Between a brushless motor and a greased gearbox sits a plate that centres one on the other and keeps the grease from the open windings.

Heights are from the gearbox's seat, positive toward the motor. The gearbox offers the 80 mm frame: a 73 mm bore, 2.2 mm deep, and four M6 threads on a 94 mm circle. In the bore's floor lies an O-ring of 20 mm inside and 1.5 mm thickness, which seals against this part.

On the other side it carries the motor's bearing carrier by a 26 mm pilot and three M3 x 14 screws on a 32 mm circle; the carrier's foot is 7 mm high. The 22 mm front bearing in that pilot has its face at 4 mm, and pushes with up to 150 N. A 12 mm shaft collar passes through, with a 12 x 19 x 5 seal. 10,000 a year are wanted.

The carrier's foot fixes the thickness at 7 mm. An 80 mm square with corners cut 4 mm takes the frame's screws, and a 72.96 mm spigot, 2 mm long, centres it in the gearbox.

The part is die-cast in A380, and only its fits, faces and holes are machined. Six pockets on the gearbox side leave a 3.5 mm skin and 3 mm webs.

The centre is bored in steps. The seal's 19 mm seat opens toward the gearbox, and the carrier's 26 mm recess opens toward the motor, with its floor at 4 mm. That floor traps the front bearing. The 17 mm hole between them leaves a web 1 mm thick beside the seal, but most of the bearing's outer ring rests outside it, on 6 mm of metal.

The M3 screws enter from the gearbox side, countersunk. Their heads lie outside the O-ring, so grease cannot reach their holes.

The part in CadQuery (millimetres):

```python
"""Motor flange. The gearbox's seat, from which the brief's heights count, lies at Z = 38; the motor is toward +Z."""

import math
import cadquery as cq

SEAT_Z = 38
COVER_DRAFT = 1.5
EDGE_R = 1
POCKET_DRAFT = 4
RIB_T = 3
ROOM_R = 2
STOCK = 0.5
M6_CLEAR = 6.6
LEAD_IN = 0.4
MOTOR_BEARING_Z = (42, 68.5)
FLANGE_W, FLANGE_T, FLANGE_CORNER, BOLT_CIRCLE, SPIGOT_D, SPIGOT_H = 80, 7, 4, 94, 73, 2
FLANGE_Z, SPIGOT_Z = SEAT_Z + FLANGE_T, SEAT_Z - SPIGOT_H
PILOT_PLAY = 0.04
FLANGE_POCKETS, FLANGE_POCKET_R, FLANGE_POCKET_Z, SCREW_BOSS_R = 6, (14.5, 30.5), 41.5, 4.5
FLANGE_WEB_D = 17
EARS = 3
EAR_CIRCLE = 32
EAR_ANGLE = 90
CARRIER_PILOT_D = 26
M3_CLEAR, M3_HEAD, CARRIER_SCREW_Z = 3.4, 6.72, SPIGOT_Z + 0.3
COLLAR_D = 12
MOTOR_SEAL = (COLLAR_D, 19, 5)

square = (
    cq.Sketch()
    .rect(FLANGE_W, FLANGE_W)
    .vertices()
    .chamfer(FLANGE_CORNER)
    .reset()
    .vertices()
    .fillet(2 * EDGE_R)
    .reset()
)
flange = (
    cq.Workplane("XY", origin=(0, 0, SEAT_Z - STOCK))
    .placeSketch(square)
    .extrude(FLANGE_T + STOCK, taper=COVER_DRAFT)
    .faces(">Z")
    .edges()
    .fillet(EDGE_R / 2)
)

# seat face and spigot
spigot = (SPIGOT_D - PILOT_PLAY) / 2
flange = (
    flange.faces("<Z")
    .workplane()
    .rect(2 * FLANGE_W, 2 * FLANGE_W)
    .cutBlind(-STOCK)
    .faces("<Z")
    .workplane()
    .circle(spigot)
    .extrude(SPIGOT_H)
)

# the seal's seat, and the recess for the carrier's pilot, whose floor traps the front bearing
flange = (
    flange.faces("<Z")
    .workplane()
    .cboreHole(FLANGE_WEB_D, MOTOR_SEAL[1], MOTOR_SEAL[2])
    .faces("<Z")
    .edges()
    .chamfer(LEAD_IN)
    .faces(">Z")
    .workplane()
    .hole(CARRIER_PILOT_D, FLANGE_Z - MOTOR_BEARING_Z[0])
    .faces(">Z")
    .edges(cq.selectors.RadiusNthSelector(-1))
    .chamfer(LEAD_IN)
)

# pockets on the gearbox side, round the bosses of the carrier's screws; the first rib lies along the plan's x
plan = (
    cq.Sketch()
    .circle(FLANGE_POCKET_R[1])
    .circle(FLANGE_POCKET_R[0], mode="s")
    .parray(FLANGE_W / 4, 0, 360, FLANGE_POCKETS)
    .rect(FLANGE_W / 2, RIB_T, mode="s")
    .reset()
    .parray(EAR_CIRCLE / 2, 0, 360, EARS)
    .circle(SCREW_BOSS_R, mode="s")
    .reset()
    .vertices()
    .fillet(ROOM_R)
    .reset()
)
pockets = (
    cq.Workplane("XY")
    .transformed(offset=(0, 0, SPIGOT_Z - STOCK), rotate=(0, 0, EAR_ANGLE))
    .placeSketch(plan)
    .extrude(FLANGE_POCKET_Z - SPIGOT_Z + STOCK, taper=POCKET_DRAFT)
    .faces(">Z")
    .edges()
    .fillet(EDGE_R)
)
flange = flange.cut(pockets)

# the flange's screws, and the carrier's countersunk ones
flange = (
    flange.faces(">Z")
    .workplane(origin=(0, 0, FLANGE_Z))
    .rarray(BOLT_CIRCLE / math.sqrt(2), BOLT_CIRCLE / math.sqrt(2), 2, 2)
    .hole(M6_CLEAR)
    .faces("<Z")
    .workplane(origin=(0, 0, SPIGOT_Z))
    .polarArray(EAR_CIRCLE / 2, -EAR_ANGLE, 360, EARS)
    .cskHole(M3_CLEAR, M3_HEAD + 2 * (CARRIER_SCREW_Z - SPIGOT_Z), 90)
)

result = flange
```
